- The moulding under the front edge of a dresser's top, between the two front posts. It softens the step from the front to the overhanging top.
- Datum: the front face of the top rail, where it meets the underside of the top.
- The rail is 50 high, with drawers directly below it. The top overhangs its face by 26.
- The posts are 1,536 apart and stand 9 in front of the rail. Separate mouldings wrap them and turn back to the rail. They meet this one at inside corners of 90 degrees, and will take its section.
- It carries nothing but knocks and dusting.
- Pale oak furniture in a heated bedroom; 600 a year.

A strip of oak 24 high and 20 deep does this. It covers about half of the rail, stays clear of the drawers and leaves 6 mm of the top's overhang as a shadow line.

The section is a 5 mm band at the top, a hollow of 15 mm radius, and a foot 4 high that stands 5 out from the rail. It is constant from end to end, so the strip is profiled in one long run and then mitred.

Both ends are cut at 45 degrees for inside corners: 1,536 long at the back, 1,496 at the front. The flat back and top give two long-grain glue faces, 24 and 20 wide, against the rail and the top. Nothing shows on the front.

The part in OpenSCAD (millimetres):

```openscad
// Front crown. An end is 1 for an outside mitre, -1 for an inside one and 0 if square.

$fn = 96;

WIDTH = 1644;
POST = 54;
CROWN_H = 24;
CROWN_OUT = 20;
CROWN_COVE = 15;
CROWN_BAND = 5;
INSIDE = WIDTH / 2 - POST;

// Cuts the crown's cove from the piece being built.
module cove(length) {
    difference() {
        children();
        rotate([90, 0, 90])
            linear_extrude(height = 2 * length, center = true)
                translate([-CROWN_OUT, -CROWN_BAND - CROWN_H])
                    hull()
                        for (side = [-1, 1])
                            translate([0, side * (CROWN_H - CROWN_COVE)])
                                circle(r = CROWN_COVE);
    }
}

length = 2 * INSIDE;
left = -1;
right = -1;

module crown() {
    translate([0, 0, -CROWN_H])
        linear_extrude(height = CROWN_H)
            polygon([
                [-length / 2 - left * CROWN_OUT, -CROWN_OUT],
                [length / 2 + right * CROWN_OUT, -CROWN_OUT],
                [length / 2, 0],
                [-length / 2, 0],
            ]);
}

cove(length) crown();
```
